A fishing reel's foot is joined to a round frame ring, and a side plate closes the ring's outside. One post does two jobs: it ties the foot's tab to the ring, and it locates and holds the plate. Heights are from the ring's outer face.

- Ring: 1.5 mm thick, with a 3.6 mm hole. Behind it lies the foot's tab, 1.8 mm thick, with a 2.1 mm hole.
- Plate: inner face at 9.0 mm, 1.0 mm thick, with a 3.5 mm hole. Its rim must seat on the ring, so the post may not hold it off.
- An M2.5 × 6 screw enters from outside and is tightened and loosened for service.
- The plate's skirt passes 2.9 mm from the post's axis.
- Up to 150 N acts across the post between ring and tab.
- Salt spray.
- 20,000 a year.

The post has to resist a screw's torque at one end and hold two sheets together at the other. I turn it from brass C260, which is ductile enough to stake, and chrome it against salt.

A 2 mm tail runs through ring and tab and is rolled over into a 3.4 mm head. At 150 N its shear is 150 / 3.14 = 48 MPa. A round tail alone could spin under the screw, so a knurled seat, 3.68 mm over the ridges, presses into the ring's 3.6 mm hole. The seat is short, about 1.2 mm, and the shoulder and staked head help keep the post square.

The 4.4 mm body ends at 8.9 mm, 0.1 mm short of the plate, so the screw pulls the rim onto the ring. A 3.4 mm pilot, 0.7 mm high, centres the plate's hole and stays below its outer face. The M2.5 thread is 7 mm deep, and the drill stops 1.25 mm above the ring's face.

CAD program (CadQuery, mm):

```python
"""Left post."""

import cadquery as cq

SHEET = 1.5
HALF = 29
SPIGOT_D = 4.5
RIVET_D = 2
SCREW_THREAD = (2.5, 0.45)
SCREW_TAP = 7
STUB_D, POST_SEAT, PILOT_D, PILOT_H = SPIGOT_D - 0.1, 3.6, 3.4, 0.7  # the posts that carry and centre the plates
DRAW = 0.1  # the post ends so much short of the plate, so that the screw pulls the plate's rim onto the ring
FOOT_T = 1.8
RIVET_GRIP = SHEET + FOOT_T
STAKE_H = 0.6
STAKE_LIP = 0.7
RIDGES = 0.08  # the straight knurl on the press seat is drawn as a plain swell
WALL = 1
LEFT_DEPTH = 10
Z_RING = HALF + SHEET
Z_LEFT = -Z_RING - LEFT_DEPTH
Z_STUB_LEFT = Z_LEFT + WALL + DRAW


def rod(d, z, height):
    """A round rod from z; height has the sign of its way."""
    return cq.Workplane("XY", origin=(0, 0, z)).circle(d / 2).extrude(height)


def staked(d, z, through):
    """A tail from the shoulder at z down through a sheet, and the head that is rolled over it."""
    head = rod(d + 2 * STAKE_LIP, z - through, -STAKE_H).faces("<Z").edges().fillet(0.4)
    return rod(d, z, -through).union(head)


def pilot_end(post, z):
    """A post's shoulder at z carries a pilot for the plate's hole, and the plate screw."""
    d, pitch = SCREW_THREAD
    pilot = rod(PILOT_D, z, PILOT_H).faces(">Z").edges().chamfer(0.1)
    return (
        post.union(pilot)
        .faces(">Z")
        .workplane()
        .cboreHole(d - pitch, d, SCREW_TAP, depth=SCREW_TAP + 3 * pitch)
    )


def foot_post(length):
    """A post that rivets the foot to a ring; its seat is knurled into the ring against the screw's torque."""
    seat = (POST_SEAT + RIDGES) / 2
    knurl = (
        cq.Workplane("XZ")
        .polyline([(0, 0), (seat, 0), (seat, 0.3 - SHEET), (seat - 0.1, 0.1 - SHEET), (0, 0.1 - SHEET)])
        .close()
        .revolve(360, (0, 0, 0), (0, 1, 0))
    )
    return rod(STUB_D, 0, length).union(knurl).union(staked(RIVET_D, 0, RIVET_GRIP))


length = -Z_STUB_LEFT - Z_RING
result = pilot_end(foot_post(length), length)
```
